Inside a suction box, a press roller's carriage runs between two wall-mounted rails, and this part joins each rail carriage to the cross beam below; forty are needed a year. Measured from the rail carriage's centre, its 61 mm long mounting face has M4 threads on a 26 mm square, the beam's top lies 45 mm lower with M5 screws coming up 18 mm either side, 5 mm out from that face, and on the far side a belt clamp is held by two M4 screws 12 mm either side and 27.5 mm down. It carries half of the roller's 550 N peak reaction downward and half of the drive's 690 N peak along the rail, and its ends strike 14 mm buffers centred on the rail line, 2 mm out from the mounting face.

Three neighbours meet this part on two opposite faces and its foot, which suits a small block milled from 6061 and anodised: 81 mm long, 75 high and 10 thick.

The buffers reach 5 mm behind the mounting face, so if the cheek were only as long as the rail carriage, they would strike the carriage's end caps together with the cheek's ends. The caps are plastic, keep the balls in and must take no blow. The cheek therefore stands out 10 mm past them at each end, which is more than the 15 mm long buffers will give. To keep the travel, each buffer's stop block must sit 10 mm further out. That is asked of the designer of the box's side walls, which carry the blocks and have room for it. The cheek's foot lies 45 mm below the rail line, square on the beam. Two M5 threads enter the foot at mid-thickness, with 2.5 mm of metal on either side. They share 275 N of pull, so 10.5 mm of engagement is ample.

Four M4 screws hold the cheek to the rail carriage. Their heads are sunk 4.5 mm, just below the face, and 5.5 mm remains under them. The two belt-clamp threads run through the plate. They sit 12 mm from the middle while the foot's threads sit at 18 and end lower, so about 3 mm of metal separates the holes. The top corners have 5 mm chamfers.

CAD program (build123d, mm):

```python
"""Carriage cheek. The origin is the middle of the rail carriage's mounting face; x runs along the rail, y up, and z out from that face."""

import math
from collections import namedtuple
from itertools import product as each
from build123d import *

WORK_Y = 570  # the suction box's middle, from the machine's front
STATION_X = 650
Metric = namedtuple("Metric", "pitch clearance counterbore head key")
METRIC = {3: Metric(0.5, 3.4, 6.5, 5.5, 2.5), 4: Metric(0.7, 4.5, 8, 7, 3), 5: Metric(0.8, 5.5, 10, 8.5, 4), 6: Metric(1, 6.6, 11, 10, 5),
          8: Metric(1.25, 9, 15, 13, 6), 10: Metric(1.5, 11, 18, 16, 8), 12: Metric(1.75, 13.5, 20, 18, 10)}
CAP = "ISO4762"
SUNK = "ISO10642"
Rail = namedtuple("Rail", "width height screw grip top block_w block_l holes block_screw deep")
RAIL_15 = Rail(15, 15, 4, 9.5, 28, 34, 61, 26, 4, 5)  # HGR15 with HGH15CA
BOX_WIDE = 840
WALL = 12
INSIDE_Y = BOX_WIDE / 2 - WALL
ROLLER_STROKE = 750
ROLLER_RAIL_Z = 690
CHEEK_T, CHEEK_H = 10, 75
CHEEK_PAST = 10  # past each end of the rail carriage, so that the buffers never reach its plastic end caps
CROSS_BEAM_Z = 625
CROSS_BEAM_T = 20
SHAFT_Z = 700
PULLEY_D = 46.6
BELT_T = 2.2
UP = (0, 0, 1)
RIGHT = (1, 0, 0)
BACK = (0, 1, 0)
FRONT = (0, -1, 0)
CUT = Mode.SUBTRACT
HANGING = (Align.CENTER, Align.CENTER, Align.MAX)
Screws = namedtuple("Screws", "kind d length seats grip sink")


def at(x=0, y=0, z=0, way=UP, along=None):
    """A place whose z axis points that way. If that is level, its y axis points up."""
    return Location(Plane((x, y, z), along or (RIGHT if way[2] else (-way[1], way[0], 0)), way))


def pair(half, middle=0):
    return (middle - half, middle + half)


def grid(*axes):
    """Every point of the given x, y and z values."""
    return list(each(*(v if isinstance(v, tuple) else (v,) for v in axes)))


def span(size):
    return sorted(size) if isinstance(size, tuple) else (-size / 2, size / 2)


def block(x, y, z, mode=Mode.ADD):
    """A box in the part being built. Each size is centred, or runs (from, to)."""
    spans = [span(v) for v in (x, y, z)]
    with Locations(tuple(sum(s) / 2 for s in spans)):
        Box(*(b - a for a, b in spans), mode=mode)


def rod(d, length, mode=Mode.ADD, axis="Z", on=((0, 0),)):
    """A cylinder along that axis, through each of the points "on" (the two other coordinates)."""
    a, b = span(length)
    with Locations(*((*p[:"XYZ".index(axis)], (a + b) / 2, *p["XYZ".index(axis):]) for p in on)):
        Cylinder(d / 2, b - a, rotation={"X": (0, 90, 0), "Y": (90, 0, 0), "Z": (0, 0, 0)}[axis], mode=mode)


def screws(d, length, frames, points, grip, way=UP, kind=CAP, sink=0):
    """Like screws at these points of each frame, heads facing that way and sunk so deep. They clamp "grip" before the thread begins."""
    frames = frames if isinstance(frames, list) else [frames]
    return Screws(kind, d, length, [frame * at(*p, way) * Pos(0, 0, -sink) for frame in frames for p in points], grip - sink, sink)


def clear(place, *sets):
    """Clearance holes, counterbores and countersinks for these screws, in the part that stands at that place."""
    for s in sets:
        with Locations(*(place.inverse() * seat for seat in s.seats)):
            rod(METRIC[s.d].clearance, (-s.grip, 0), CUT)
            if s.sink:
                rod(METRIC[s.d].counterbore, (0, s.sink), CUT)
            if s.kind == SUNK:
                Cone(s.d / 2, 1.12 * s.d, 0.62 * s.d, align=HANGING, mode=CUT)


def tap(place, *sets, through=0):
    """Tapped holes for these screws: through a wall so thick, or blind with the drill's run-out."""
    for s in sets:
        pitch = METRIC[s.d].pitch
        end = s.grip + through if through else math.ceil(s.length + 1.5 * pitch)
        with Locations(*(place.inverse() * seat for seat in s.seats)):
            rod(s.d, (-end, -s.grip), CUT)
            if not through:
                floor = math.ceil(end + 2 * pitch)
                rod(s.d - pitch, (-floor, -end), CUT)
                with Locations((0, 0, -floor)):
                    Cone(0, (s.d - pitch) / 2, 0.3 * (s.d - pitch), align=HANGING, mode=CUT)


def block_holes(r, z):
    return grid(pair(r.holes / 2), pair(r.holes / 2), r.top + z)


STATION = Pos(STATION_X, WORK_Y, 0)
PARKED = STATION * Pos(-ROLLER_STROKE / 2, 0, 0)
ROLLER_BLOCK_AT = [PARKED * at(0, side * INSIDE_Y, ROLLER_RAIL_Z, (0, -side, 0)) for side in (-1, 1)]
CHEEK_AT = [place * Pos(0, 0, RAIL_15.top) for place in ROLLER_BLOCK_AT]
CHEEK_FOOT = CROSS_BEAM_Z + CROSS_BEAM_T - ROLLER_RAIL_Z
CHEEK_SCREWS = screws(4, 10, ROLLER_BLOCK_AT, block_holes(RAIL_15, CHEEK_T), CHEEK_T, sink=4.5)
CROSS_BEAM_SCREWS = screws(5, 20, CHEEK_AT, grid(pair(18), CHEEK_FOOT - CROSS_BEAM_T, CHEEK_T / 2), CROSS_BEAM_T, FRONT, sink=10.5)
CLAMP_DEEP = 35
BELT_CLAMP_AT = [place * at(0, SHAFT_Z - PULLEY_D / 2 - BELT_T - ROLLER_RAIL_Z, CHEEK_T + CLAMP_DEEP / 2, BACK, RIGHT) for place in CHEEK_AT]  # z up from the belt's back, y to the wall
BELT_CLAMP_SCREWS = screws(4, 40, BELT_CLAMP_AT, grid(pair(12), -CLAMP_DEEP / 2, -12), CLAMP_DEEP, FRONT, sink=4.5)

with BuildPart() as cheek:
    block(RAIL_15.block_l + 2 * CHEEK_PAST, (CHEEK_FOOT, CHEEK_FOOT + CHEEK_H), (0, CHEEK_T))
    chamfer(cheek.edges().filter_by(Axis.Z).group_by(Axis.Y)[-1], 5)
    clear(CHEEK_AT[0], CHEEK_SCREWS)
    tap(CHEEK_AT[0], CROSS_BEAM_SCREWS)
    tap(CHEEK_AT[0], BELT_CLAMP_SCREWS, through=CHEEK_T)

result = cheek.part
```
